Two posts of 20 mm square tube, 280 mm apart on centres, stand on each side of a site cart, their tops sawn at 45° with the short sides facing each other, and a member is needed to join their tops, level with the post ends, and close them against water. The mast behind the cutter pushes along this member with about 120 N, and the edge of a sheet metal box is welded to it later; 600 are needed a year for use in wet, dusty rooms.

A load of 120 N along the member is small, so the corner joint decides the shape.

I use 20 x 20 x 1.5 mm S235 tube, the same outside size as the posts, sawn with a mitre at both ends. The long side is 300 mm and the short side 260 mm. The mitres close both tube ends and leave a flush corner with no cap to fit. The section of about 107 mm² sees roughly 1 MPa, and the 1.5 mm wall gives the box's weld something to hold.

Once welded, the tube would trap hot air. A 3 mm vent is drilled through one wall at the middle of the short side. That side faces down, so water does not run in. Powder coating follows welding.

The model, in FreeCAD:

```python
"""Top rail."""

import FreeCAD as App
import Part
from FreeCAD import Vector

POST_TUBE = (20, 20, 1.5, 2.5)
MAST_Y = 280  # between the centres of the two posts
VENT_D = 3  # lets the air out of closed tubes in welding


def rounded_bar(w, h, r, start, end):
    """Solid bar along X with its long edges rounded."""
    box = Part.makeBox(end - start, w, h, Vector(start, -w / 2, -h / 2))
    return box.makeFillet(r, [e for e in box.Edges if e.BoundBox.XLength > 1])


def tube(section, start, end, mitres=(False, False)):
    """Rectangular tube along X. Mitred ends leave the short side at +Y."""
    w, h, wall, r = section
    bar = rounded_bar(w, h, r, start - w, end + w)
    bar = bar.cut(
        rounded_bar(w - 2 * wall, h - 2 * wall, r - wall, start - 2 * w, end + 2 * w)
    )
    a = w * mitres[0]
    b = w * mitres[1]
    outline = Part.makePolygon([
        Vector(start - a, -w, -h),
        Vector(end + b, -w, -h),
        Vector(end - b, w, -h),
        Vector(start + a, w, -h),
        Vector(start - a, -w, -h),
    ])
    return bar.common(Part.Face(outline).extrude(Vector(0, 0, 2 * h)))


section = POST_TUBE
length = MAST_Y
mitred = True

bar = tube(section, -length / 2, length / 2, (mitred, mitred))
vent = Part.makeCylinder(
    VENT_D / 2, 2 * section[2], Vector(0, section[0] / 2, 0), Vector(0, -1, 0)
)

result = bar.cut(vent)
Part.show(result)
```
